We need the plate that ties a slewing palletizer to a concrete floor. The machine's square foot, 680 mm wide and 20 mm thick, stands on it. Eight M16 × 40 screws with 3 mm washers hold the foot down. From the centre they lie at (±310, ±310) and at 310 mm on each axis. Eight levelling screws in the foot press on the plate's top face.

The site crew sets M16 resin anchors in holes drilled by hand, and sometimes hits reinforcement. Anchor nuts must be reachable with the foot in place. The floor patch is 950 mm square.

Weight is 9.4 kN. The worst tilting moment is 5 kN m and the worst turning moment 2.2 kN m. The hall is dry and dusty. We build 60 a year.

The plate must spread tilting and turning into a few anchors and give the foot's screws a thread. I use 20 mm S235, laser-cut, then drilled in a jig, tapped and painted. The M16 × 40 screws reach 40 − 3 − 20 = 17 mm into it, about one diameter of thread.

At 850 mm square it leaves room for anchors at ±392 mm, 52 mm outside the foot's edge, so a socket fits over the nuts. With four corner anchors, the weight resists 9.4 × 0.392 = 3.7 kN m. The remaining 1.3 kN m pulls 1.3 / 0.784 = 1.7 kN, shared by two anchors.

The anchor holes are 22 mm, which forgives a hand-drilled hole by 3 mm each way. Four more on the axes are spares for when a drill meets steel.

The part in CadQuery (millimetres):

```python
"""Floor plate."""

import math
import cadquery as cq


def both(size):
    return (-size, size)


def grid(xs, ys):
    return [(x, y) for x in xs for y in ys]


def polar(radius, angle):
    return (radius * math.cos(math.radians(angle)), radius * math.sin(math.radians(angle)))


def bolt_circle(diameter, count, start=0, centre=(0, 0)):
    spots = [polar(diameter / 2, start + k * 360 / count) for k in range(count)]
    return [(centre[0] + x, centre[1] + y) for x, y in spots]


FLOOR, FLOOR_T = 850, 20
ANCHOR_AT = 392
ANCHOR_HOLE = 22
ANCHORS = grid(both(ANCHOR_AT), both(ANCHOR_AT))
SPARE_ANCHORS = bolt_circle(2 * ANCHOR_AT, 4)
FLANGE_BOLT_AT = 310
FLANGE_BOLTS = grid(both(FLANGE_BOLT_AT), both(FLANGE_BOLT_AT)) + bolt_circle(2 * FLANGE_BOLT_AT, 4)

plate = (
    cq.Workplane("XY")
    .box(FLOOR, FLOOR, FLOOR_T, centered=(True, True, False))
    .edges("|Z")
    .fillet(3)
    .faces(">Z")
    .workplane(origin=(0, 0, FLOOR_T))
    .pushPoints(ANCHORS + SPARE_ANCHORS)
    .hole(ANCHOR_HOLE)
    .faces(">Z")
    .workplane(origin=(0, 0, FLOOR_T))
    .pushPoints(FLANGE_BOLTS)
    .hole(16)
)

result = plate
```
